- A block under a robot's lower arm that ends its swing at both limits.
- Datum: the swing axis, x along the arm, y across it, depth from the seat on the arm's flank.
- Seat: a milled pocket in the iron arm, 14 mm deep, x 200 to 296, and from y 16 out through the arm's edge, which runs from y 104 at x 200 to y 80 at x 296. The arm can be drilled there.
- Two fixed rubber buffers, 48 mm across, both centred 55 mm below the seat. At one limit a buffer faces +y at x 241, y 72. At the other, the second buffer faces the opposite way at x 232, y 94, its face leaning 21° to the arm.
- A fixed wall lies 85 mm below the seat. The casting that carries the buffer at x 241 rises to 28 mm below the seat.
- Load: 43 kN on either buffer without harm. In a crash the block may bend, but castings must survive.
- Welding-shop dirt. 1,500 a year.

Both buffers must find a face on one block, one from inside and one from outside. So the block is an L: a foot 24 mm thick in the pocket, and a nose that reaches 75 mm down. The nose's inner face is at y 72, and its outer face leans 23.5°, within 3° of the second buffer's face; the rubber takes up the difference. The first buffer's edge passes 7 mm below the foot, and the casting that carries it 4 mm.

The foot is the weak section. With the force 43 mm from its middle, 43,000 × 43 / (44 × 24² / 6) = 440 MPa at most, across the row of sunk screw heads. Tempered 42CrMo4 bears that, and bends before the iron breaks. A 4 mm radius eases the inner corner.

A hardened 16 mm dowel takes the shear, 43,000 / 201 = 214 MPa, so the four M12 screws mainly hold the block against tilting. Their heads are sunk into the foot, out of the buffer's way. The screws must be of class 12.9: the foot bends at about 130 kN, which puts 30 × 130 / 43 = 91 kN on one of them. Class 12.9 breaks at 103 kN, but 8.8 at 67. The block is milled from both sides, which keeps the cutters short, and painted.

CAD program (CadQuery, mm):

```python
"""J2 stopper. J2's peak torque and the loaded arm's weight put 43 kN on the block: at most 440 MPa in its foot, 215 in the dowel, 30 kN on a screw and 140 MPa in the first buffer's cast seat.
In a crash the foot bends at about 130 kN, before screws or castings break, and block and buffer are renewed.
The foot is let into the arm, as the first buffer passes below it"""

import cadquery as cq

CLEARANCE_HOLE, COUNTERBORE = 13.5, 20
J2_STOPPER_PAD = (248, 69)
J2_STOPPER_GRIP = 12
J2_STOPPER_SCREWS = [(-26, 11.5), (26, 11.5), (26, 34.5), (-26, 34.5)]
J2_STOPPER_DOWEL = (248, 46)
DOWEL_D, DOWEL_LENGTH = 16, 28
J2_STOPPER = [(206, 22), (290, 22), (288, 107), (275, 112), (206, 82)]
J2_STOPPER_CORNER = 4
J2_STOPPER_STEP = 72
J2_STOPPER_HIGH = 75
J2_STOPPER_FOOT = 24
J2_STOPPER_ROOT = 4

stopper = (
    cq.Workplane("XY")
    .polyline(J2_STOPPER).close()
    .extrude(-J2_STOPPER_HIGH)
    .edges("|Z").fillet(J2_STOPPER_CORNER)
)

step = (
    cq.Workplane("YZ")
    .moveTo(0, -J2_STOPPER_FOOT)
    .lineTo(J2_STOPPER_STEP - J2_STOPPER_ROOT, -J2_STOPPER_FOOT)
    .tangentArcPoint((J2_STOPPER_ROOT, -J2_STOPPER_ROOT), relative=True)
    .lineTo(J2_STOPPER_STEP, -90)
    .lineTo(0, -90)
    .close()
    .extrude(300)
)
stopper = stopper.cut(step)

# Clearance holes, with their counterbores.
foot = cq.Plane(origin=(*J2_STOPPER_PAD, -J2_STOPPER_FOOT), xDir=(1, 0, 0), normal=(0, 0, -1))
stopper = (
    stopper.copyWorkplane(cq.Workplane(foot))
    .pushPoints(J2_STOPPER_SCREWS)
    .cboreHole(CLEARANCE_HOLE, COUNTERBORE, J2_STOPPER_FOOT - J2_STOPPER_GRIP)
)

# Reamed hole for the dowel, with its pilot and drill point
reamed = DOWEL_LENGTH / 2 + 1
pilot = DOWEL_D - 0.5
dowel_hole = (
    cq.Workplane("XZ", origin=(*J2_STOPPER_DOWEL, 0))
    .polyline([
        (0, 0.5), (DOWEL_D / 2, 0.5), (DOWEL_D / 2, -reamed), (pilot / 2, -reamed),
        (pilot / 2, -reamed - 1), (0, -reamed - 1 - 0.3 * pilot),
    ])
    .close()
    .revolve(360, (0, 0), (0, 1))
)

result = stopper.cut(dowel_hole)
```
